If a servo is driven past its travel, a pin on its output gear must meet two fixed blocks of glass-filled nylon and hold the stall torque of 1.96 N m. It stands 6.4 mm from the gear's axis in a hole 2 mm across and 2.8 mm deep, with only 0.32 mm of hardened steel between hole and tooth roots; above the gear's face the blocks begin at 0.4 mm, each with a hollow of 1.5 mm radius to receive the pin, and a fixed boss lies 2.6 mm up. One is fitted to each servo, which makes 100,000 a year, and grease surrounds it.

The stop force is 1.96 / 0.0064 = 306 N. It acts about 1.2 mm above the gear's face and bends the shank with some 500 MPa, so the pin is turned from heat-treated 42CrMo4.

The blocks are the softer side. A head of 3 mm beds in their hollows and spreads the load to about 70 MPa, where a bare 2 mm pin would raise it by about half. The head is 2.2 mm high. It reaches well up the blocks and still passes 0.4 mm under the boss, which also keeps the pin from climbing out.

The shank is 1.97 mm across and 2.6 mm long, with a tapered end. It slips into its hole and is bonded with retaining compound, because a press fit would spread the thin, hard web beside the teeth. The hole is 0.2 mm deeper than the shank, so the head always seats on the gear.

CAD program (FreeCAD, mm):

```python
"""Stop pin. Origin: under the head."""

import FreeCAD as App
import Part
from FreeCAD import Vector

LEAD_IN = 0.3
RUN = 0.03
STOP_D = 2
STOP_HEAD_D = 3
STOP_HEAD_H = 2.2
STOP_SHANK_L = 2.6


def round_section(points):
    """Half section of a round piece about z, from (radius, height) corners."""
    corners = [Vector(x, 0, z) for x, z in points]
    return Part.Face(Part.makePolygon(corners + corners[:1]))


r, head_r, edge = (STOP_D - RUN) / 2, STOP_HEAD_D / 2, LEAD_IN / 2
# the plain shank slips into its hole, and doesn't spread the hard web between hole and teeth
stop = round_section([(0, -STOP_SHANK_L), (r - LEAD_IN, -STOP_SHANK_L), (r, LEAD_IN - STOP_SHANK_L), (r, 0), (head_r, 0),
                      (head_r, STOP_HEAD_H - edge), (head_r - edge, STOP_HEAD_H), (0, STOP_HEAD_H)]).revolve(
                          Vector(0, 0, 0), Vector(0, 0, 1), 360)

result = stop
Part.show(result)
```
